The coin cell of a hand-held oil meter is changed by the user, without a tool, through a hatch in the top of the plastic shell. The hatch needs a closure that can be used again and again.

Measured from the hatch's centre and the shell's outer face:
- Shell wall: 2.5 mm.
- Recess round the hatch: 25.4 × 54.4 mm, corners 3.2 mm, 1 mm deep.
- Hatch: 21.5 × 36 mm, corners 3 mm, right through.
- A fingernail notch lies at one short end of the recess.
- Nothing may stand above the shell's face, because the meter is laid down on benches.
- Splash and wash-down proof (IP55); sun and oil splashes.
- It must not fall out when the meter is knocked.
- Production: 1,000 a year.

Closing, sealing and holding can all come from one piece of rubber. I choose CR for the sun and the oil, compression moulded.

A flange of 25 × 54 mm, 1 mm thick, fills the recess flush. It runs 9 mm past the hatch at both ends, so a fingernail in the notch has a flap to lift. Below it a plug of 22.1 × 36.6 mm goes into the hatch and is squeezed by 0.3 mm all round; that is the seal. The plug is 1.5 mm deep, the rest of the wall, and is hollowed from below by 0.7 mm.

Two barbs at the short ends, 12 mm wide, reach 0.8 mm under the shell's wall. Their lower edges are bevelled so that they slip in with a push. They are small enough to strip out of the mould and to bend when the lid is pulled. A shallow panel, 0.4 mm deep, marks the top.

CAD program (OpenSCAD, mm):

```openscad
// Cell lid. z = 0 is the flange's underside, 1 mm below the shell's outer face.

$fn = 96;

SHELL_WALL = 2.5;
SQUEEZE = 0.3;
CELL_LID = [25, 54, 1];
CELL_HATCH = [21.5, 36];

length = CELL_HATCH[0];
width = CELL_HATCH[1];
deep = SHELL_WALL - CELL_LID[2];
eps = 0.01;

module rounded_plate(x, y, h, r) {
    linear_extrude(h)
        offset(r = r)
            square([x - 2 * r, y - 2 * r], center = true);
}

module plate() {
    rounded_plate(CELL_LID[0], CELL_LID[1], CELL_LID[2], 3);
}

module recess() {
    translate([0, 0, CELL_LID[2] - 0.4])
        rounded_plate(14, width - 6, 0.4 + eps, 3);
}

module plug() {
    translate([0, 0, -deep])
        rounded_plate(length + 2 * SQUEEZE, width + 2 * SQUEEZE, deep + eps, 3 + SQUEEZE);
}

module pocket() {
    translate([0, 0, -deep - eps])
        rounded_plate(length - 3, width - 3, deep - 0.8 + eps, 1.5);
}

// The small step on top roots the hook in the plug's wall.
module hook() {
    translate([0, width / 2, -deep])
        rotate([90, 0, 90])
            linear_extrude(12, center = true)
                polygon([
                    [-1.5, 0], [-1.5, -1.5], [-0.3, -1.5], [0.8, -0.4], [0.8, 0],
                    [0, 0], [0, eps], [-1, eps], [-1, 0]
                ]);
}

union() {
    difference() {
        union() {
            plate();
            plug();
        }
        recess();
        pocket();
    }
    for (a = [0, 180])
        rotate([0, 0, a])
            hook();
}
```
